This pulley drives one track of a small crawler. Distances run outward from the side plate's outer face. The belt is L section, 9.525 mm pitch and 12.7 mm wide, centred at 10.5; it needs ten teeth to the standard groove, and its outer face lies 4.1 mm beyond the tooth tips. The belt must touch the duct and the pulley must not. The shaft is 8 mm, ends at 16, and has a flat 0.5 mm deep and 6 long centred at 10.5. A separate end cap, 36.5 mm across, seats at 17.5 with an 8 mm spigot 1.5 long, and guides the belt's outer edge. Nothing guides the inner edge yet. Torque is 1.2 N m, 2 at peak, at 70 rpm both ways. Gritty dust gets between belt and teeth. Make 80 a year.

Grit wears the teeth, so I use aluminium with a hard anodised skin. At 80 a year it is turned from bar and the ten gaps are milled while it is still on its stub.

The inner flange is part of the pulley, 36.5 mm across and 1.5 thick, from 2 to 3.5 mm off the side plate. The outer end stays open so that the cutter can run in, and the cap closes it. At 18.25 mm radius the flange ends 0.6 mm below the belt's outer face, which is at 14.78 + 4.1 = 18.88.

The toothed part is 29.56 mm across and 14 long, so the belt has 0.65 mm at each edge. The gaps are 2.67 mm deep with rounded tips. An M4 set screw bears on the shaft's flat. Its hole opens in the floor of a gap, where a 6 mm screw ends well below the belt's tooth. The bore is 8.02 mm right through and takes the cap's spigot too.

The model, in FreeCAD:

```python
"""Drive pulley."""

import FreeCAD as App
import Part
from FreeCAD import Vector
from math import atan2, cos, pi, radians, sin, sqrt

BELT_MID = 10.5
PULLEY_TEETH, PULLEY_D, PULLEY_GAP, PULLEY_GAP_DEPTH, PULLEY_TIP_R = 10, 29.56, 3.05, 2.67, 1.2  # ISO 5294 pulley 10 L 050
PULLEY_ROOT_R = 1.6  # the cutter's, under the tips of the belt's teeth
PULLEY_FLANGE_D = 36.5
PULLEY_FLANGE_T = 1.5
PULLEY_FROM = 3.5
PULLEY_TO = 17.5
B688 = (8, 16, 5)
X = Vector(1, 0, 0)
Z = Vector(0, 0, 1)
LEAD_IN = 0.3

PULLEY_BACK = PULLEY_FROM - PULLEY_FLANGE_T
RIM = PULLEY_D / 2
ROOT = RIM - PULLEY_GAP_DEPTH


def turned(points):
    """Solid of revolution about z from (radius, z) points."""
    points = [Vector(r, 0, z) for r, z in points]
    return Part.Face(Part.makePolygon(points + points[:1])).revolve(Vector(0, 0, 0), Z, 360)


def polar(center, r, angle):
    return center + Vector(r * cos(angle), r * sin(angle), 0)


def line(a, b):
    return Part.LineSegment(a, b).toShape()


def arc(a, b, c):
    return Part.Arc(a, b, c).toShape()


def pulley_gap():
    """One tooth gap with 20 degree flanks, open toward +x, and the rim up to the next gap."""
    flank = radians(20)
    normal = flank + pi / 2  # from the gap into the tooth on the +y side
    along = Vector(cos(flank), sin(flank), 0)
    across = Vector(cos(normal), sin(normal), 0)

    root_y = PULLEY_GAP / 2 - PULLEY_ROOT_R * (1 - sin(flank)) / cos(flank)
    root_center = Vector(ROOT + PULLEY_ROOT_R, root_y, 0)

    h = Vector(ROOT, PULLEY_GAP / 2, 0).dot(across) + PULLEY_TIP_R
    tip_center = across * h + along * sqrt((RIM - PULLEY_TIP_R) ** 2 - h ** 2)
    tip_angle = atan2(tip_center.y, tip_center.x)

    upper = [
        polar(root_center, PULLEY_ROOT_R, pi),
        polar(root_center, PULLEY_ROOT_R, (pi + normal) / 2),
        polar(root_center, PULLEY_ROOT_R, normal),
        polar(tip_center, PULLEY_TIP_R, normal - pi),
        polar(tip_center, PULLEY_TIP_R, (normal - pi + tip_angle) / 2),
        polar(tip_center, PULLEY_TIP_R, tip_angle),
    ]
    lower = [Vector(p.x, -p.y, 0) for p in upper]
    center = Vector(0, 0, 0)
    pitch = 2 * pi / PULLEY_TEETH
    return [
        arc(lower[5], lower[4], lower[3]),
        line(lower[3], lower[2]),
        arc(lower[2], lower[1], lower[0]),
        line(lower[0], upper[0]),
        arc(upper[0], upper[1], upper[2]),
        line(upper[2], upper[3]),
        arc(upper[3], upper[4], upper[5]),
        arc(upper[5], polar(center, RIM, pitch / 2), polar(center, RIM, pitch - tip_angle)),
    ]


# toothed rim, its outer corners chamfered at the open end
gap = pulley_gap()
edges = [e.rotated(Vector(0, 0, 0), Z, k * 360 / PULLEY_TEETH) for k in range(PULLEY_TEETH) for e in gap]
width = PULLEY_TO - PULLEY_FROM
teeth = Part.Face(Part.Wire(edges)).extrude(Z * width)
teeth.translate(Z * PULLEY_FROM)
teeth = teeth.common(Part.makeCone(RIM - LEAD_IN + width, RIM - LEAD_IN, width, Z * PULLEY_FROM))

flange_r = PULLEY_FLANGE_D / 2
flange = turned([
    (0, PULLEY_BACK),
    (flange_r - LEAD_IN, PULLEY_BACK),
    (flange_r, PULLEY_BACK + LEAD_IN),
    (flange_r, PULLEY_FROM - LEAD_IN),
    (flange_r - LEAD_IN, PULLEY_FROM),
    (0, PULLEY_FROM),
])

bore_r = (B688[0] + 0.02) / 2
bore = turned([
    (0, PULLEY_BACK),
    (bore_r + LEAD_IN, PULLEY_BACK),
    (bore_r, PULLEY_BACK + LEAD_IN),
    (bore_r, PULLEY_TO - LEAD_IN),
    (bore_r + LEAD_IN, PULLEY_TO),
    (0, PULLEY_TO),
])

# M4 tapped hole from the root of a gap into the bore
screw_hole = Part.makeCylinder(4 / 2, ROOT - 3 + 1, Vector(ROOT + 1, 0, BELT_MID), -X)

result = flange.fuse(teeth).removeSplitter().cut(bore).cut(screw_hole)
Part.show(result)
```
